At the top of a telescopic drive shaft, a universal joint has to hand its torque to two parallel tubes. Design the piece in between.

Datum is the joint's centre, z along the shaft.
- The cross turns on an x axis in two flanged bushes, 8 outside and 5 long. Their flanges bear on faces at x = ±11, and they are pressed in from between.
- The mating fork, a quarter turn round, has ears reaching 16 out with ends rounded to 7. The joint bends up to 41°.
- The tubes are carbon fibre, 12 square, centred at x = ±20.5, with their ends at z = −31. Each has an M5 thread in its end and must sit parallel at the right pitch.

Peak torque is 10.6 N m, reversing. Every gram moves with the robot, and it is washed daily. 120 a year.

A fork on a crossbar is the shortest way from the joint to the tubes, and it mills from one 7075 block, ears from above and tongue from below.

The ears are 5 thick, the bushes' full length, and 14 wide. At 10.6 N m, with 27 mm between their middles, each carries 10.6 / 0.027 = 393 N. The mating ears' corners sweep √(16² + 7²) = 17.5 mm, so the throat lies 18 below the centre.

Below the 7 mm base, the crossbar is 54 long and 6 thick, with a 5.5 hole over each tube. The torque reaches the tubes as a couple of at most 10.6 / 0.041 = 259 N, held by the screws' friction.

Between the tubes a tongue 28.9 wide stands 2 mm proud. The gap there is 29, so the tongue sets the pitch and keeps both tubes square while the screws are tightened.

Bare 7075 wouldn't stand the daily wash: it corrodes, and fastest where it touches wet carbon fibre. So the part is anodised 15 µm thick and sealed before it is fitted, which also insulates it from the tubes. The layer grows outward by about a third of its thickness, 5 µm a face, so the two 8 mm bores are milled 0.01 mm over and come to size with it.

The part in CadQuery (millimetres):

```python
"""Top connector."""

import cadquery as cq

CLEARANCE = {3: 3.4, 4: 4.5, 5: 5.5, 6: 6.6, 8: 9, 10: 11}
MOUTH = 0.3
YOKE_IN = 11
YOKE_OUT = 16
YOKE_R = 7
YOKE_THROAT = 18
YOKE_BASE = 25
YOKE_THROAT_R = 6
BUSH_D = 8
TUBE_PITCH = 41
OUTER_TUBE = 12
OUTER_X = (-TUBE_PITCH / 2, TUBE_PITCH / 2)
CONNECTOR_L = 54
CONNECTOR_END = 33
CONNECTOR_SEAT = 31


def fork(base=YOKE_BASE):
    """The two ears of a cardan yoke, on the x axis, and the base below them."""
    top = 2 * YOKE_R
    side = (
        cq.Workplane("XZ")
        .polyline([
            (-YOKE_OUT, top), (-YOKE_OUT, -base), (YOKE_OUT, -base), (YOKE_OUT, top),
            (YOKE_IN, top), (YOKE_IN, -YOKE_THROAT), (-YOKE_IN, -YOKE_THROAT), (-YOKE_IN, top),
        ])
        .close()
        .extrude(YOKE_R, both=True)
        .edges("|Y").edges(">>Z[1]").fillet(YOKE_THROAT_R)
    )
    ear = (
        cq.Workplane("YZ")
        .moveTo(-YOKE_R, -base)
        .lineTo(YOKE_R, -base)
        .lineTo(YOKE_R, 0)
        .threePointArc((0, YOKE_R), (-YOKE_R, 0))
        .close()
        .extrude(YOKE_OUT, both=True)
    )
    bores = cq.Workplane("YZ").circle(BUSH_D / 2).extrude(YOKE_OUT, both=True)
    reach = BUSH_D / 2 + 1
    mouths = cq.selectors.BoxSelector(
        (-YOKE_IN - 1, -reach, -reach), (YOKE_IN + 1, reach, reach), boundingbox=True
    )
    return side.intersect(ear).cut(bores).edges(mouths).chamfer(MOUTH)


# 7075, anodised 15 µm and sealed all over; sizes, the bush bores' too, hold after coating
seat = (
    cq.Workplane("XY", origin=(0, 0, -YOKE_BASE))
    .rect(CONNECTOR_L, 2 * YOKE_R)
    .pushPoints([(x, 0) for x in OUTER_X])
    .circle(CLEARANCE[5] / 2)
    .extrude(-(CONNECTOR_SEAT - YOKE_BASE))
)
tongue = (  # this tongue locates the two tubes
    cq.Workplane("XY", origin=(0, 0, -CONNECTOR_SEAT))
    .rect(TUBE_PITCH - OUTER_TUBE - 0.1, 2 * YOKE_R)
    .extrude(-(CONNECTOR_END - CONNECTOR_SEAT))
)

result = fork().union(seat).union(tongue)
```
